Tubular guard posts need threaded ends. One design has to serve three places, 900 a year in all.

- Tube: stainless steel 304, 31.75 mm outside, 28.75 mm inside. The part closes its end for good and is polished with it.
- At the foot, the post stands on a 4 mm plate with a hexagonal socket, 13.4 mm across flats, which must keep it from turning. An M8 bolt comes up from below.
- At mid-height, a 5 mm ring with a round 15.5 mm hole is centred on the end, and an M8 stud enters.
- At the top, a collar with a 4 mm floor and a 15.5 mm hole sits on the end, then an M8 screw. A 13 mm socket wrench must be able to turn the post here.
- The post must seat on its full end face in all three.
- Worst load: 47 N m of bending at the foot.

One hexagon, 13 mm across flats, does all three jobs. It keys in the foot's socket, its 15 mm corners centre the ring and the collar in their 15.5 mm holes, and the wrench fits it. It is 3.5 mm long, shorter than the thinnest plate it enters, so the flange behind always seats first.

The bending pries on the M8 thread with about 47,000 / 15.9 = 3,000 N. The thread runs through hexagon and boss, 15.5 mm in all, nearly twice its diameter.

I turn the part from 304 bar, the tube's own steel, so that weld and polish match. The hexagon is milled afterwards. The flange is 2 mm thick and as wide as the tube, which puts the weld at the outside where it can be polished flush. A 28.4 mm spigot reaches 4 mm into the tube and centres it. Beyond it only a 14 mm boss carries the thread.

The model, in FreeCAD:

```python
"""Post insert."""

import math

import FreeCAD as App
import Part
from FreeCAD import Vector

POST_D = 31.75
POST_WALL = 1.5
INSERT_FLANGE, INSERT_SPIGOT, INSERT_L, INSERT_BOSS_D, INSERT_PLAY, EDGE_BREAK = 2, 6, 12, 14, 0.35, 0.5
NOSE_AF = 13
NOSE_H = 3.5
NOSE_LEAD = 1
PILOT_HOLE_D = 15.5
INSERT_D = POST_D - 2 * POST_WALL - INSERT_PLAY


def edges_at(shape, z):
    """The edges centred at height z."""
    return [e for e in shape.Edges if abs(e.CenterOfMass.z - z) < 0.01]


def weld_in_end():
    """The flange that closes a post, and the spigot that centres it."""
    flange = Part.makeCylinder(POST_D / 2, INSERT_FLANGE)
    spigot = Part.makeCylinder(INSERT_D / 2, INSERT_SPIGOT)
    end = flange.fuse(spigot).removeSplitter()
    return end.makeChamfer(EDGE_BREAK, edges_at(end, INSERT_SPIGOT))


nose = Part.makeCylinder(PILOT_HOLE_D / 2, NOSE_H, Vector(0, 0, -NOSE_H))
nose = nose.makeChamfer(NOSE_LEAD, edges_at(nose, -NOSE_H))
corner_r = NOSE_AF / 2 / math.cos(math.radians(30))
corners = [
    Vector(corner_r * math.cos(math.radians(60 * i)), corner_r * math.sin(math.radians(60 * i)), -NOSE_H)
    for i in range(6)
]
hexagon = Part.Face(Part.makePolygon(corners + corners[:1]))
nose = nose.common(hexagon.extrude(Vector(0, 0, NOSE_H)))

boss = Part.makeCylinder(INSERT_BOSS_D / 2, INSERT_L)
boss = boss.makeChamfer(EDGE_BREAK, edges_at(boss, INSERT_L))

post_insert = weld_in_end().multiFuse([nose, boss]).removeSplitter()
post_insert = post_insert.cut(Part.makeCylinder(8 / 2, NOSE_H + INSERT_L + 2, Vector(0, 0, -NOSE_H - 1)))
post_insert = post_insert.makeChamfer(
    EDGE_BREAK,
    [e for e in post_insert.Edges if isinstance(e.Curve, Part.Circle) and abs(e.Curve.Radius - 8 / 2) < 0.01],
)

result = post_insert
Part.show(result)
```
